Wanted: the main shell of a cover that keeps weld spatter off a bearing, two switches and moving cables on top of a pedestal.

Datum: the centre of the pedestal's cap plate, top face. The cap is 216 mm along the machine and 308 mm across, with M5 threads at −80, 0 and +80 mm along, ±148 mm across. A tilting shaft runs lengthwise 79.7 mm above it. Inside are a bearing block, 266 mm across at its foot and 157 mm high, and a switch target that swings at 117 mm radius about the shaft. Outside, the underside of a tilting table sweeps past, 199 mm from the shaft's axis.

Separate plates, 1.5 mm thick, will close the two ends, flush with the cap. Fitters lift the cover off to set the switches. One per machine, 120 a year.

One folded sheet covers sides, shoulders and top without a seam for spatter to find. DC01 of 1.52 mm folds cleanly to a 1.6 mm inner radius; it is laser-cut flat, folded and powder coated after its ends are welded on.

The contents fix the inside. The walls are 278 mm apart outside, which leaves 4.5 mm at each end of the bearing block's foot. The top is 205 mm above the cap and clears the switch target by about 7 mm.

The table fixes the outside. Square top corners would lie 187 mm from the shaft's axis, 12 mm from the passing table. Sloping shoulders, 70 mm each way, bring the farthest corner in to 150 mm and leave 49 mm.

The shell is 213 mm long, so that with both end plates it matches the cap. Flanges 15 mm wide turn outward onto the cap, so its six screws are reached from outside. Their 6.5 mm holes allow for folding errors.

CAD program (FreeCAD, mm):

```python
"""Idler hood. Its origin lies in the cap's top face, at the middle of the end nearer the table; the cap's centre is at x = 108."""

import FreeCAD as App
import Part
from FreeCAD import Vector
from math import copysign, radians, tan

gauge_16 = 1.52
idler_cap_w = 308
bend_r, cover_hole = 1.6, 6.5
idler_hood = dict(x=272, length=216, half=139, height=205, shoulder=70, flange=idler_cap_w / 2, holes=(28, 108, 188), hole_y=148)


def gable(half, low, high, shoulder):
    """An outline with upright sides and two sloping shoulders."""
    return [(half, low), (half, high - shoulder), (half - shoulder, high), (shoulder - half, high), (-half, high - shoulder), (-half, low)]


def bent_section(x, midline):
    """The section of cover sheet that is folded along a midline."""
    points = [Vector(x, y, z) for y, z in midline]
    directions = [(b - a).normalize() for a, b in zip(points, points[1:])]
    normals = [Vector(1, 0, 0).cross(d) for d in directions]
    radius = bend_r + gauge_16 / 2

    edges, starts, ends = [], [], []
    for offset in (-gauge_16 / 2, gauge_16 / 2):
        last = points[0] + normals[0] * offset
        starts.append(last)
        for i in range(1, len(points) - 1):
            before, after = normals[i - 1], normals[i]
            turn = copysign(1, directions[i - 1].cross(directions[i]).x)
            centre = points[i] + (before + after) * (radius * turn / (1 + before.dot(after)))
            # negative where the bend turns away from the normals
            r = radius * turn - offset
            first = centre - before * r
            middle = centre - (before + after).normalize() * r
            final = centre - after * r
            edges.append(Part.LineSegment(last, first).toShape())
            edges.append(Part.Arc(first, middle, final).toShape())
            last = final
        tip = points[-1] + normals[-1] * offset
        edges.append(Part.LineSegment(last, tip).toShape())
        ends.append(tip)
    edges.append(Part.LineSegment(*starts).toShape())
    edges.append(Part.LineSegment(*ends).toShape())
    return Part.Face(Part.Wire(Part.sortEdges(edges)[0]))


def hood_screws(hood, centre):
    """The screws of a hood's flanges, measured along the machine from the place given as centre: here, the program's origin."""
    return [(hood["x"] + x - centre, side * hood["hole_y"]) for side in (-1, 1) for x in hood["holes"]]


def hood_midline(hood):
    """The middle of the sheet, from the tip of one flange to the tip of the other, as (y, z)."""
    t = gauge_16 / 2
    arch = gable(hood["half"] - t, t, hood["height"] - t, hood["shoulder"] - t * (1 - tan(radians(22.5))))
    return [(hood["flange"], t), *arch, (-hood["flange"], t)]


def hood_span(hood):
    """Where the folded part of a hood begins and ends, between its end plates."""
    return gauge_16, hood["length"] - (gauge_16 if hood is idler_hood else 0)


hood = idler_hood

start, end = hood_span(hood)
shell = bent_section(start, hood_midline(hood)).extrude(Vector(end - start, 0, 0))
holes = [Part.makeCylinder(cover_hole / 2, gauge_16 + 2, Vector(x, y, -1)) for x, y in hood_screws(hood, hood["x"])]

result = shell.cut(holes)
Part.show(result)
```
